A gripper's body needs a cover over its rear wall and the adjoining strip of roof, with the air controls and position sensor showing through.

- Datum: body's middle, finished top at z 0; the covered wall faces −y.
- Wall at y −90.5, roof at z −1.5; finished faces at y −92 and z 0. End plates stand at x ±299.
- The wall steps out to y −92 below z −106, except beyond x ±257, where it is relieved to z −108.5.
- Threads in the wall at z −102.5: M6 at x ±282, M4 at x ±268.
- The robot adapter clamps the roof part: M8 screws at (±130, −80), a 12 mm sleeve at (−130, −66).
- Air manifold: x ±104, z −45 to −17. Sensor: x −96.5 to 76.5, z −64 to −50.
- Behind them, the cylinder block's flat face closes the body from x −110 to 110 and z −67 to −16; above that, the housing's roof does. 200 a year.

The gap between the housing and the finished faces is 1.5 mm, so the cover is 1.5 mm sheet. One bend joins a 38 mm roof strip to the side. 5052 bends to the 1.5 mm inner radius, and laser cutting suits 200 a year with no tool.

Manifold and sensor share one window, 212 × 50.5 mm. It leaves 2 mm beside and above the manifold and 1.5 mm under the sensor. Where it stays open, the block's face lies behind it, and behind its top 1 mm the housing's roof, so the body remains closed. Its lower corners have a 10 mm radius.

The side ends at z −103, clear of the step in the wall. Only at the two ends do ears reach down to z −108, into the reliefs, to give the screws at z −102.5 metal below them. The length is 597.6 mm, which leaves 0.2 mm at each end plate. The roof strip has clearance holes for the adapter's screws and sleeve, so it is clamped there too.

The part in build123d (millimetres):

```python
"""Rear cover."""

from typing import NamedTuple
from build123d import *

DOWN = (0, 0, -1)
BACK = (0, 1, 0)
BELOW = (Align.CENTER, Align.CENTER, Align.MAX)
PITCH = {2.5: 0.45, 3: 0.5, 4: 0.7, 5: 0.8, 6: 1, 8: 1.25, 10: 1.5}
CLEAR = {3: 3.4, 4: 4.5, 5: 5.5, 6: 6.6, 8: 9, 10: 11}
LEAD_IN = 0.3
REAM_STOCK = 0.2
REAM_RUN_OUT = 1


class Holes(NamedTuple):
    """A pattern of like holes: their mouths, the way into the metal, and drill, flat, tap, ream, pocket, seat, sink or slot."""
    at: list
    way: tuple
    d: float
    depth: float
    kind: str = "drill"
    through: bool = False
    fine: float = 0

    @property
    def pitch(self):
        return self.fine or PITCH[self.d]

    def places(self, depth=0.0):
        """A location in each hole, so far under its mouth, with z pointing out."""
        return [Plane(Vector(p) + Vector(self.way) * depth, z_dir=-Vector(self.way)).location for p in self.at]

    def floors(self):
        return self.places(self.depth)


def grid(xs, ys, zs):
    return [(x, y, z) for x in xs for y in ys for z in zs]


def both(size):
    return (-size, size)


def level(spots, z):
    return [(p[0], p[1], z) for p in spots]


def twice(spots):
    """These places and the ones half a turn round."""
    return [*spots, *((-p[0], -p[1], *p[2:]) for p in spots)]


def mirrored(half):
    return [*half, *((-p[0], *p[1:]) for p in reversed(half))]


BODY_L = 630
BODY_W = 184
END_T, SHEET_T, BEND_R = 16, 1.5, 1.5
HOUSING_X, SIDE_Y = BODY_L / 2 - END_T, BODY_W / 2
ROOF_Z, WALL_Y = -SHEET_T, SIDE_Y - SHEET_T
SILL_R = 10  # the lower corners of the rear window
COVER_Z = -103
COVER_Y = 54
EAR_X = 258
EAR_Z = -108
COVER_SCREW_X, COVER_SMALL_X, COVER_SCREW_Z = 282, 268, -102.5
MOUNT_X, MOUNT_Y = 130, 80
MOUNT_SLEEVES = twice([(MOUNT_X, 66)])
SMALL_SLEEVE_D = 12
PORT_Z = -31
T_SLOT_Z = -57
MANIFOLD_X = 104
MANIFOLD_W = 28
SENSOR_W = 14
REAR_WINDOW = mirrored([(MANIFOLD_X + 2, T_SLOT_Z - SENSOR_W / 2 - 1.5, SILL_R), (MANIFOLD_X + 2, PORT_Z + MANIFOLD_W / 2 + 2, 4.5)])
SIDE_COVER = [(-COVER_Y, 0), (-SIDE_Y, 0, BEND_R + SHEET_T), (-SIDE_Y, EAR_Z), (-WALL_Y, EAR_Z), (-WALL_Y, ROOF_Z, BEND_R), (-COVER_Y, ROOF_Z)]
COVER_X = HOUSING_X - 0.2
COVER_EDGE = mirrored([(EAR_X, COVER_Z, 1), (EAR_X, EAR_Z, 3.5), (COVER_X, EAR_Z)])
COVER_TAPS = [Holes(grid(both(x), [-WALL_Y], [COVER_SCREW_Z]), BACK, d, 10.5, "tap", True) for x, d in ((COVER_SCREW_X, 6), (COVER_SMALL_X, 4))]
COVER_MOUNTS = [Holes(grid(both(MOUNT_X), [-MOUNT_Y], [0]), DOWN, CLEAR[8], SHEET_T, through=True),
                Holes(level(MOUNT_SLEEVES[1:], 0), DOWN, SMALL_SLEEVE_D + 1, SHEET_T, through=True)]
COVER_HOLES = [Holes([(x, -SIDE_Y, z) for x, _, z in taps.at], BACK, CLEAR[taps.d], SHEET_T, through=True) for taps in COVER_TAPS]


def outline(corners, plane=Plane.XY):
    """A sketch through corners (x, y), each rounded by its third number."""
    with BuildSketch(plane) as sketch:
        with BuildLine():
            Polyline([c[:2] for c in corners], close=True)
        make_face()
        for corner in corners:
            if len(corner) > 2 and corner[2]:
                fillet(sketch.vertices().sort_by_distance((*corner[:2], 0))[0], corner[2])
    return sketch.sketch


def raised(corners, start, end, plane=Plane.XY, mode=Mode.ADD):
    """Extrudes an outline between two heights over a plane."""
    extrude(outline(corners, plane.offset(start)), amount=end - start, dir=plane.z_dir, mode=mode)


def pocket(corners, start, end, plane=Plane.XY):
    raised(corners, start, end, plane, Mode.SUBTRACT)


def dowel_slot(ends):
    """A blind slot between two centres, with a lead-in."""
    start, end = map(Vector, ends.at)
    for width, depth, taper in ((ends.d, ends.depth, 0), (ends.d + 2 * LEAD_IN, LEAD_IN, 45)):
        with BuildSketch(Plane((start + end) / 2, x_dir=end - start, z_dir=ends.way)) as mouth:
            SlotCenterToCenter((end - start).length, width)
        extrude(mouth.sketch, amount=depth, taper=taper, mode=Mode.SUBTRACT)


def drill(*patterns):
    """Cuts hole patterns. Threads are plain; blind threads and reamed holes have their pilot hole under them."""
    for holes in patterns:
        if holes.kind == "slot":
            dowel_slot(holes)
            continue
        r = holes.d / 2
        with Locations(holes.places()):
            if holes.kind == "sink":
                Cone(r - holes.depth, r, holes.depth, align=BELOW, mode=Mode.SUBTRACT)
                continue
            Cylinder(r, holes.depth, align=BELOW, mode=Mode.SUBTRACT)
            if holes.kind in ("ream", "seat"):
                Cone(r, r + LEAD_IN, LEAD_IN, align=BELOW, mode=Mode.SUBTRACT)
            if holes.kind == "tap" and not holes.through:
                Cylinder(r - holes.pitch / 2, holes.depth + 2.5 * holes.pitch, align=BELOW, mode=Mode.SUBTRACT)
            if holes.kind == "ream" and not holes.through:
                Cylinder(r - REAM_STOCK / 2, holes.depth + REAM_RUN_OUT, align=BELOW, mode=Mode.SUBTRACT)


def long_cover():
    raised(SIDE_COVER, *both(COVER_X), Plane.YZ)
    raised([*COVER_EDGE[:3], (COVER_X, 1), (-COVER_X, 1), *COVER_EDGE[3:]], 0, BODY_W, Plane.XZ, Mode.INTERSECT)
    drill(*COVER_MOUNTS, *COVER_HOLES)


with BuildPart() as cover:
    long_cover()
    pocket(REAR_WINDOW, WALL_Y, SIDE_Y, Plane.XZ)

result = cover.part
```
